- Gives a conveyor's steel drive drum its grip on the belt.
- The drum shell is 110 mm in diameter and 510 mm long; its shaft runs in ground journals.
- The belt is 500 mm wide, with a fabric inner face that must run 60 mm from the drum's axis at mid-width. It wraps half the drum.
- Tension is 1,200 N in each run. The drum should pass about 1,200 N, and the gear can push up to 1,420 N at the rim.
- The belt should find its own way back to the middle.
- Oily chips and water get in; up to 60 °C.
- 60 drums a year.

Bare steel grips a wet belt poorly, so the drum wears rubber. NBR stands oil. With a friction of about 0.35 over half a turn, the tight run can pull three times the slack one, which makes 1,200 N from these tensions. The friction is an estimate and needs a test.

A bought sleeve is sawn to 510 mm and bonded to the finished drum; its bore is 110.1 mm to leave room for the adhesive. Even 1,420 N over the wrapped half is only 0.016 MPa in the bond.

It is then turned between the shaft's centres, so it runs true to the journals. The middle 310 mm is a plain 120 mm cylinder; the last 100 mm at each end taper to 119 mm. That crown steers the belt to the middle. The rubber is nearly 5 mm thick, and 4.4 mm at the ends.

The model, in CadQuery:

```python
"""Drum lagging. Rubber, for grip; it is bonded to the welded drum and then crowned true to the journals."""

import cadquery as cq

DRUM_D, DRUM_L, CROWN, CROWN_L = 120, 510, 0.5, 100
SHELL_D = 110
BOND = 0.1


def lathe(*points):
    """A round piece about z, from the (diameter, z) corners of its section."""
    return (
        cq.Workplane("XZ")
        .polyline([(d / 2, z) for d, z in points])
        .close()
        .revolve(360, (0, 0), (0, 1))
    )


half = [(SHELL_D + BOND, DRUM_L / 2), (DRUM_D - 2 * CROWN, DRUM_L / 2), (DRUM_D, DRUM_L / 2 - CROWN_L)]

result = lathe(*half, *[(d, -z) for d, z in reversed(half)])
```
